This part closes the front of a servo motor, carries its front bearing and bolts it to the machine. Datum: flange face, z to the rear, x across, y up.

- Machine: FF100 flange, 96 square, 120 across corners; spigot 80 j6, 3 high; four M6 with 12 mm washers on a 100 circle at 45°, fitted from behind.
- Bearing 47 × 14 with lip seals on both sides, from z 11, with a wave washer pressed to 2.2 before it; 595 N radial.
- Shaft: 20 mm, with its shoulder at z 0, where a pulley may run. A later version adds a 20 × 30 × 4 shaft seal.
- Stator from z 36.5: bore 79, 94.5 across flats, lobes 58.5 wide. Four M6 tie screws at (42.5, −19) and every 90° enter 10 mm; a 3 mm spring pin at (44.2, −26.2) enters 6. A 1.5 mm cord seals the joint.
- Coil ends: 74.7 across, forward to z 26.6.
- Splash-proof; 20,000 a year.

The shield has to hold bearing, spigot and stator on one axis. At 20,000 a year I die cast it in A380 and turn those seats, then groove, drill and tap it.

The flange is 9 mm thick. Behind it the corners are scooped out, so the body clears the 12 mm washers by 0.3 mm. The web is 3.8 mm thick and dished toward a 55 mm hub, which leaves 4 mm round the bearing; four 3 mm ribs tie the hub to the walls.

The shaft passes a 20.5 mm bore with 0.25 mm of gap. In front of it lies a 30 mm seat, 4.5 deep, ready for the later seal. This hub ends 1.5 mm behind the shaft's shoulder, so a pulley runs clear. Until the shaft seal comes, the bearing's own lips keep splashes out of the motor.

A 78.9 mm pilot centres the stator. The groove is 1.15 deep and squeezes the cord by 0.35. The tie threads are 12 deep, for 10 mm of screw.

CAD program (CadQuery, mm):

```python
"""Front shield."""

import math
import cadquery as cq

FRAME = 96
LOBE = 60
EDGE_R = 2.5
FRONT_RECESS_R, FRONT_SCOOP = 6.2, 1.2  # deeper behind the flange, for the screws' heads and washers
SHIELD_INSET = 0.2
DRAFT = 0.6  # outside walls
CORE_DRAFT, CAST_R = 1.5, 0.8
STOCK = 0.6  # on faces that are machined
LEAD_IN = 0.5
EDGE_BREAK = 0.4  # bevels that the die forms at the flange's open edges, so that the cuts run out on them without a burr
FRONT_L = 36.5
FLANGE_T, FLANGE_CORNER_D, FLANGE_PARTING = 9, 120, 4
MOUNT_PCD, MOUNT_D, MOUNT_SEAT_D, MOUNT_SEAT_DEPTH = 100, 7, 12.5, 0.4  # for M6 screws with ISO 7089 washers
EJECTOR_AT, EJECTOR_D, MARK_DEPTH = (43.5, 34.5), 5.5, 0.3  # marks of the die's ejectors behind the flange
SPIGOT_D, SPIGOT_H, SPIGOT_BORE = 80, 3, 73
FLANGE_POCKET, FLANGE_POCKET_DEPTH = [(45.3, 12, 1.3), (45.3, 34.5, 1.5), (31.5, 27.5, 1.3)], 2.5  # beside each mounting hole
FRONT_WEB, FRONT_FLOOR = (5, 8.8), 6  # the web is dished toward the hub
SEAL_SEAT_D, SEAL_SEAT_H, SEAL_HUB_D = 30, 6, 39  # for the shaft seal 20 x 30 x 4 of the IP65 version
SEAL_HUB_BACK = 1.5  # behind the shaft's shoulder, so that a pulley or coupling runs clear
GAP_SEAL_D = 20.5
FRONT_HUB_D, FRONT_HUB_END = 55, 25.5
RIB_T = 3
TIE_CORE_WEB = (19.5, 22.5)  # between the two pins that core a tie screw's boss
PILOT_D, PILOT_H, PILOT_PLAY = 79, 2, 0.1
SHIELD_WALL, SEAL_INSET, SEAL_LOBE_INSET, SEAL_ROUND_TIE = 5.3, 3, 3.4, 5.4
GROOVE_W, GROOVE_DEPTH = 2, 1.15
EARTH_PIN_AT = (44.2, -26.2)
EARTH_PIN_D = 3
EARTH_PIN_IN = 6
TIE_AT = (42.5, -19)
TIE_D = 6
PITCH = {3: 0.5, 4: 0.7, 5: 0.8, 6: 1}
CORE_STOCK = 0.5  # by which a cored hole is narrower than its drill
TIE_THREAD = 12
FRONT_BEARING = (20, 47, 14, 28.6)


def turned(x, y, angle):
    c, s = math.cos(math.radians(angle)), math.sin(math.radians(angle))
    return x * c - y * s, x * s + y * c


def swung(corners, angle):
    return [(*turned(x, y, angle), *rest) for x, y, *rest in corners]


def around(corners, count):
    return [c for k in range(count) for c in swung(corners, 360 * k / count)]


def mirrored(corners):
    return [(x, -y, *rest) for x, y, *rest in corners[::-1]]


def on_circle(radius, angles):
    return [turned(radius, 0, a) for a in angles]


def lean(height, angle=CORE_DRAFT):
    return height * math.tan(math.radians(angle))


def level(z):
    return cq.Plane.XY((0, 0, z))


def arms(corners):
    """Each corner's place, and the directions from it to the corners before and after."""
    spots = [cq.Vector(c[0], c[1], 0) for c in corners]
    return [
        (spot, (spots[k - 1] - spot).normalized(), (spots[(k + 1) % len(spots)] - spot).normalized())
        for k, spot in enumerate(spots)
    ]


def shrunk(corners, inset):
    """The corners of a parallel outline, inside one that runs counterclockwise."""
    moved = []
    for (spot, back, on), (_, _, *radius) in zip(arms(corners), corners):
        turn = on.cross(back).z
        spot = spot + (back + on) * (inset / turn)
        moved.append((spot.x, spot.y, *[r - math.copysign(1, turn) * inset for r in radius]))
    return moved


def figure(corners, plane):
    """A closed wire through corners (x, y) or (x, y, radius)."""
    bends = []
    for (spot, back, on), (_, _, *rest) in zip(arms(corners), corners):
        radius, half = rest[0] if rest else 0, back.getAngle(on) / 2
        run = radius / math.tan(half)
        middle = spot + (back + on).normalized() * (radius / math.sin(half) - radius)
        bends.append([plane.toWorldCoords(p) for p in (spot + back * run, middle, spot + on * run)])
    edges = []
    for k, (start, middle, end) in enumerate(bends):
        edges.append(cq.Edge.makeLine(bends[k - 1][2], start))
        if len(corners[k]) > 2:
            edges.append(cq.Edge.makeThreePointArc(start, middle, end))
    return cq.Wire.assembleEdges(edges)


def revolved(corners):
    """A half section through corners (r, z) or (r, z, radius), revolved about z."""
    return cq.Workplane("XZ").add(figure(corners, cq.Plane.XZ())).toPending().revolve(360, (0, 0, 0), (0, 1, 0))


def drafted(corners, base, height, angle=CORE_DRAFT):
    """A prism along z that narrows away from its base."""
    foot = figure(corners, level(base))
    end = figure(shrunk(corners, lean(abs(height), angle)), level(base + height))
    return cq.Workplane(obj=cq.Solid.makeLoft([foot, end], True))


def cast_room(corners, mouth, floor, angle=CORE_DRAFT):
    """What a core of the die leaves free: drafted, and rounded at its floor."""
    core = drafted(corners, mouth, floor - mouth, angle)
    return core.edges().filter(lambda e: abs(e.Center().z - floor) < 0.01).fillet(CAST_R)


def bores(places, d, depth, top):
    """Flat-bottomed holes, down from a level."""
    return cq.Workplane(level(top)).pushPoints(places).circle(d / 2).extrude(-depth)


def drill_depth(d, thread):
    return thread + 1.6 * PITCH[d]


def tapped(places, d, thread, top):
    """Blind tapped holes: the thread at its major diameter, and the tap drill's room below it."""
    return bores(places, d, thread, top).union(bores(places, d - PITCH[d], drill_depth(d, thread), top))


def body_corners(inset, recess, scoop):
    side, lobe = FRAME / 2 - inset, LOBE / 2 - inset
    return around([(side, -lobe, EDGE_R - inset), (side, lobe, EDGE_R - inset), (lobe - scoop, lobe - scoop, recess + inset)], 4)


def seal_corners():
    """The middle line of a shield's O-ring: along the wall, and inside the tie screws."""
    side, lobe, boss = FRAME / 2 - SEAL_INSET, LOBE / 2 - SEAL_LOBE_INSET, TIE_AT[0] - SEAL_ROUND_TIE
    bend = TIE_AT[1] + lean(SEAL_ROUND_TIE, 22.5)
    return around([(boss, -lobe, 2.8), (boss, bend, SEAL_ROUND_TIE), (side, bend + side - boss, 6), (side, lobe, 4), (lobe, lobe, 7.5)], 4)


def shield_room_corners():
    """The room for the coil ends follows the outside; what it leaves of the pilot are eight lugs."""
    side, lobe, (x, y) = FRAME / 2 - SHIELD_WALL, LOBE / 2 - SHIELD_WALL, TIE_AT
    return around([(x - 7.4, -lobe, 2), (x - 8.1, y + 3.4, 3), (side, y + 11.2, 4), (side, lobe, 2.5), (lobe, lobe, 7.6)], 4)


def cones(places, mouth_r, floor_r, mouth, floor):
    way = cq.Vector(0, 0, math.copysign(1, floor - mouth))
    cone = cq.Solid.makeCone(mouth_r, floor_r, abs(floor - mouth), cq.Vector(0, 0, mouth), way)
    return cq.Workplane(obj=cq.Compound.makeCompound([cone.moved(cq.Location(cq.Vector(x, y, 0))) for x, y in places]))


def cored(places, d, mouth, floor):
    """Tapered holes that the die's pins leave, d across at the mouth."""
    return cones(places, d / 2, d / 2 - lean(abs(floor - mouth)), mouth, floor)


def seal_groove(corners, face):
    """The face groove of an O-ring along its middle line."""
    outer, inner = (figure(shrunk(corners, inset), level(face)) for inset in (-GROOVE_W / 2, GROOVE_W / 2))
    return cq.Workplane(level(face)).add(outer).add(inner).toPending().extrude(-GROOVE_DEPTH)


def cast_pilot(d, face, height):
    """A pilot on a joint face, with its stock; the height's sign is the side on which it stands."""
    r, stock = d / 2, math.copysign(STOCK, height)
    return revolved([(0, face), (r + 1.8, face), (r + 1.8, face + stock), (r + STOCK, face + stock, CAST_R), (r + STOCK - 0.2, face + height + stock), (0, face + height + stock)])


def round_pilot(d, face, way):
    """What the lathe takes off a joint face that has a pilot; way: the side on which the pilot stands."""
    r, tip = (d - PILOT_PLAY) / 2, face + way * PILOT_H
    return revolved([(r - 4, tip), (r - LEAD_IN, tip), (r, tip - way * LEAD_IN), (r, face), (FRAME, face), (FRAME, tip + way), (r - 4, tip + way)])


TIE_PLACES = around([TIE_AT], 4)
MOUNT_PLACES = on_circle(MOUNT_PCD / 2, (45, 135, 225, 315))


def front_shield_casting():
    joint, tip, (web_front, web_back) = FRONT_L + STOCK, FRONT_L + PILOT_H + STOCK, FRONT_WEB
    seat, hub, nose, dish = FRONT_BEARING[1] / 2 - 0.4, FRONT_HUB_D / 2, -SPIGOT_H - STOCK, web_back - FRONT_FLOOR
    bevel, mouth_r = EDGE_BREAK + STOCK, MOUNT_D / 2 + EDGE_BREAK
    outline = cq.Sketch().rect(FRAME, FRAME).circle(FLANGE_CORNER_D / 2, mode="i").vertices().fillet(EDGE_R)
    flange = cq.Workplane(level(FLANGE_PARTING)).placeSketch(outline)
    casting = (
        flange.extrude(FLANGE_T - FLANGE_PARTING, combine=False, taper=CORE_DRAFT)
        .union(flange.extrude(-FLANGE_PARTING - STOCK, combine=False, taper=CORE_DRAFT))
        .faces("<Z").edges().chamfer(bevel)
    )
    casting = casting.union(drafted(body_corners(SHIELD_INSET, FRONT_RECESS_R - SHIELD_INSET, FRONT_SCOOP), FLANGE_T, joint - FLANGE_T, DRAFT))
    # Spigot and pilot
    casting = casting.union(cast_pilot(SPIGOT_D, 0, -SPIGOT_H)).union(cast_pilot(PILOT_D, FRONT_L, PILOT_H))
    # Room for the coil ends, with the bearing's hub and its ribs
    casting = casting.cut(cast_room(shield_room_corners(), tip, FRONT_FLOOR))
    casting = casting.union(revolved([
        (0, FRONT_FLOOR), (SPIGOT_BORE / 2 - 1, FRONT_FLOOR), (hub + 0.5, web_back, 2), (hub, FRONT_HUB_END + STOCK, 0.8), (seat, FRONT_HUB_END + STOCK),
        (seat - 0.3, web_back + STOCK, 0.8), (0, web_back + STOCK)]))
    inner, outer = hub - 1, FRAME / 2 - 3
    rib = [(inner, -RIB_T / 2), (outer, -RIB_T / 2), (outer, RIB_T / 2), (inner, RIB_T / 2)]
    for angle in (0, 90, 180, 270):
        casting = casting.union(drafted(swung(rib, angle), FRONT_FLOOR - 1, 15))
    # Hollow behind the spigot, with the hub of the shaft seal
    casting = casting.cut(revolved([
        (0, nose), (SPIGOT_BORE / 2 + bevel, nose), (SPIGOT_BORE / 2, nose + bevel), (SPIGOT_BORE / 2 - 0.4, web_front - dish, 2), (hub, web_front, 5),
        (SEAL_HUB_D / 2 + 0.3, web_front, 1.5), (SEAL_HUB_D / 2, SEAL_HUB_BACK + EDGE_BREAK), (SEAL_HUB_D / 2 - bevel, SEAL_HUB_BACK - STOCK),
        (SEAL_SEAT_D / 2 - 0.3, SEAL_HUB_BACK - STOCK), (SEAL_SEAT_D / 2 - 0.6, SEAL_SEAT_H - STOCK, 0.8), (0, SEAL_SEAT_H - STOCK)]))
    casting = casting.cut(cones([(0, 0)], GAP_SEAL_D / 2 - 0.6, GAP_SEAL_D / 2 - 0.4, SEAL_SEAT_H - STOCK, web_back + STOCK))
    # Pockets in the flange face, and cored holes
    for angle in (0, 90, 180, 270):
        for pocket in (FLANGE_POCKET, mirrored(FLANGE_POCKET)):
            casting = casting.cut(cast_room(swung(pocket, angle), -STOCK, FLANGE_POCKET_DEPTH, 6))
    casting = casting.cut(cored(TIE_PLACES, TIE_D - PITCH[TIE_D] - CORE_STOCK, joint, TIE_CORE_WEB[1]))
    casting = casting.cut(cored(TIE_PLACES, TIE_D, -STOCK, TIE_CORE_WEB[0]))
    for mouth in (-STOCK, FLANGE_T):
        casting = casting.cut(cored(MOUNT_PLACES, MOUNT_D - CORE_STOCK, mouth, FLANGE_PARTING))
    # Seats of the mounting screws, and ejector marks
    x, y = EJECTOR_AT
    casting = casting.cut(bores(around([(x, y), (y, x)], 4), EJECTOR_D, MARK_DEPTH, FLANGE_T))
    casting = casting.cut(bores(MOUNT_PLACES, MOUNT_SEAT_D, MOUNT_SEAT_DEPTH, FLANGE_T))
    # Both mouths of each mounting hole are countersunk
    front_r, back = mouth_r + STOCK, FLANGE_T - MOUNT_SEAT_DEPTH
    casting = casting.cut(cones(MOUNT_PLACES, front_r, 0, -STOCK, front_r - STOCK))
    return casting.cut(cones(MOUNT_PLACES, mouth_r, 0, back, back - mouth_r))


spigot, seat, seal, gap = SPIGOT_D / 2, FRONT_BEARING[1] / 2, SEAL_SEAT_D / 2, GAP_SEAL_D / 2
shield = front_shield_casting().cut(round_pilot(PILOT_D, FRONT_L, 1))
# Flange face and spigot
shield = shield.cut(revolved([(spigot - 6, -SPIGOT_H - 1), (FRAME, -SPIGOT_H - 1), (FRAME, 0), (spigot, 0), (spigot, LEAD_IN - SPIGOT_H), (spigot - LEAD_IN, -SPIGOT_H), (spigot - 6, -SPIGOT_H)]))
# Seal seat, gap seal and bearing seat, H7
shield = shield.cut(revolved([
    (0, 0), (SEAL_HUB_D / 2 + 2, 0), (SEAL_HUB_D / 2 + 2, SEAL_HUB_BACK), (seal + LEAD_IN, SEAL_HUB_BACK), (seal, SEAL_HUB_BACK + LEAD_IN), (seal, SEAL_SEAT_H), (gap, SEAL_SEAT_H), (gap, FRONT_WEB[1]),
    (seat, FRONT_WEB[1]), (seat, FRONT_HUB_END - LEAD_IN), (seat + LEAD_IN, FRONT_HUB_END), (FRONT_HUB_D / 2 + 2, FRONT_HUB_END), (FRONT_HUB_D / 2 + 2, FRONT_HUB_END + 1), (0, FRONT_HUB_END + 1)]))
shield = shield.cut(seal_groove(seal_corners(), FRONT_L))
shield = shield.cut(bores(MOUNT_PLACES, MOUNT_D, FLANGE_T, FLANGE_T))
shield = shield.cut(tapped(TIE_PLACES, TIE_D, TIE_THREAD, FRONT_L))
shield = shield.cut(bores([EARTH_PIN_AT], EARTH_PIN_D, EARTH_PIN_IN, FRONT_L))

result = shield
```
